Wet or gloved fingers must be able to turn a plug's gland nut to about 5 N m, and this covering gives them the hold. It sits round the PA6 nut, whose outside grows from 22 mm radius at the cable end to 26.3 mm at 29.3 mm, where a ring of 26.9 mm radius begins; six ribs, 2 mm wide, stand up to 26.1 mm radius between 10 and 26 mm. As it tightens, the nut moves 6 mm towards a housing whose opening, 27.3 mm in radius, starts at 35.5 mm, and the covering must not jam there. Outdoor use, 100,000 a year.

TPE is moulded over the nut as a second shot, so it needs no glue, and the six ribs carry the torque as well as the bond. The sleeve swells from 24.6 mm radius at the cable end to 28.7 mm at its front, which leaves more than 2 mm of soft material over its front half, away from the ribs and notches. It ends at 29.3 mm. After 6 mm of travel its rim stands at 35.3 mm, 0.2 mm short of the housing.

Six V-shaped notches, up to 9 mm wide and up to 1.4 mm deep, give the fingertips an edge to push on. They lie between the ribs, where the sleeve is thickest. Staggered dimples, 0.3 mm deep, cover most of the rest. The outside widens steadily towards the front, so the sleeve draws straight out of its cavity and the shallow dimples strip.

The part in CadQuery (millimetres):

```python
"""Nut sleeve."""

from math import degrees, radians, sqrt
import cadquery as cq

SKIRT_Z = 35.5
TAIL_R = 22.5
DIMPLE_L, DIMPLE_W, DIMPLE_DEPTH = 1.5, 0.9, 0.3
NUT_L = SKIRT_Z
NUT_BACK = [(22, 0), (22.1, 0.9), (24, 2.5), (24.8, 10), (25.3, 20), (26.2, 26), (26.3, 29.3)]
SLEEVE_FACE = [(24.6, 0), (27.1, 14), (28.7, NUT_BACK[-1][1])]
NOTCHES, NOTCH_TIP, NOTCH_END, NOTCH_W = 6, (27.1, 26.5), (25.6, 6), 11
NUT_DIMPLE_STEP, NUT_DIMPLE_RISE, NUT_DIMPLE_ROWS, NUT_DIMPLE_Z = 5, 1.6, 12, 8
NUT_RIB, NUT_RIB_W = [(23.5, 10), (24.7, 10), (26, 20), (26.1, 26), (23.5, 26)], 2


def dimple():
    """The lozenge-shaped punch that sinks one dimple into the face z = 0."""
    mouth = [
        cq.Vector(x, y, DIMPLE_DEPTH)
        for x, y in [(DIMPLE_L, 0), (0, DIMPLE_W), (-DIMPLE_L, 0), (0, -DIMPLE_W)]
    ]
    tip = cq.Vector(0, 0, -DIMPLE_DEPTH)
    outlines = [mouth] + [[mouth[i - 1], mouth[i], tip] for i in range(4)]
    faces = [cq.Face.makeFromWires(cq.Wire.makePolygon(pts, close=True)) for pts in outlines]
    return cq.Solid.makeSolid(cq.Shell.makeShell(faces))


def dimple_places(profile, zs, step):
    """Places, bearings and heights of staggered rows of dimples round an arc in the XZ plane."""
    centre, radius = profile.arcCenter(), profile.radius()
    for row, z in enumerate(zs):
        point = cq.Vector(centre.x + sqrt(radius**2 - (z - centre.z) ** 2), 0, z)
        on_face = cq.Location(cq.Plane(point, (0, 1, 0), point - centre))
        for k in range(round(360 / step)):
            angle = (k + row % 2 / 2) * step
            yield cq.Location((0, 0, 0), (0, 0, 1), angle) * on_face, angle, z


def nut_form():
    """The gland nut's outside, still solid, with the ribs that key the sleeve."""
    form = (
        cq.Workplane("XZ")
        .polyline([(0, 0), *NUT_BACK, (NUT_BACK[-1][0], NUT_L), (0, NUT_L)])
        .close()
        .revolve(360, (0, 0, 0), (0, 1, 0))
    )
    rib = cq.Workplane("XZ").polyline(NUT_RIB).close().extrude(NUT_RIB_W / 2, both=True)
    for k in range(NOTCHES):
        form = form.union(rib.rotate((0, 0, 0), (0, 0, 1), k * 360 / NOTCHES))
    return form


first = 180 / NOTCHES  # the V-shaped notches lie between the ribs of the nut
outline = (
    cq.Sketch()
    .arc(*SLEEVE_FACE)
    .segment((TAIL_R - 1, SLEEVE_FACE[-1][1]))
    .segment((TAIL_R - 1, 0))
    .close()
    .assemble()
    .vertices(">X")
    .fillet(0.8)
    .reset()
    .vertices(cq.selectors.NearestToPointSelector((*SLEEVE_FACE[0], 0)))
    .fillet(2.5)
    .reset()
)
sleeve = (
    cq.Workplane("XZ")
    .placeSketch(outline)
    .revolve(360, (0, 0, 0), (0, 1, 0))
    .rotate((0, 0, 0), (0, 0, 1), first)
    .cut(nut_form())
)

lean = cq.Vector(NOTCH_TIP[0] - NOTCH_END[0], 0, NOTCH_TIP[1] - NOTCH_END[1])
notch_outline = (
    cq.Sketch()
    .polygon([(-NOTCH_W / 2, -2), (NOTCH_W / 2, -2), (0, lean.Length + 1), (-NOTCH_W / 2, -2)])
    .vertices(">Y")
    .fillet(0.4)
    .reset()
)
notch = (
    cq.Workplane(cq.Plane((NOTCH_END[0], 0, NOTCH_END[1]), (0, 1, 0), (lean.z, 0, -lean.x)))
    .placeSketch(notch_outline)
    .extrude(3)
)
for k in range(NOTCHES):
    sleeve = sleeve.cut(notch.rotate((0, 0, 0), (0, 0, 1), first + k * 360 / NOTCHES))


def clear(angle, z):
    """Whether a dimple at this bearing and height stays clear of the notches."""
    away = radians(abs(angle % (2 * first) - first)) * NOTCH_TIP[0]
    return away > 1.8 + NOTCH_W / 2 * (NOTCH_TIP[1] - z) / lean.z


face = cq.Edge.makeThreePointArc(*[cq.Vector(r, 0, z) for r, z in SLEEVE_FACE])
rows = [NUT_DIMPLE_Z + NUT_DIMPLE_RISE * k for k in range(NUT_DIMPLE_ROWS)]
punch = dimple()
dimples = [punch.moved(at) for at, angle, z in dimple_places(face, rows, NUT_DIMPLE_STEP) if clear(angle, z)]

result = cq.Workplane(obj=sleeve.val().cut(*dimples))
```
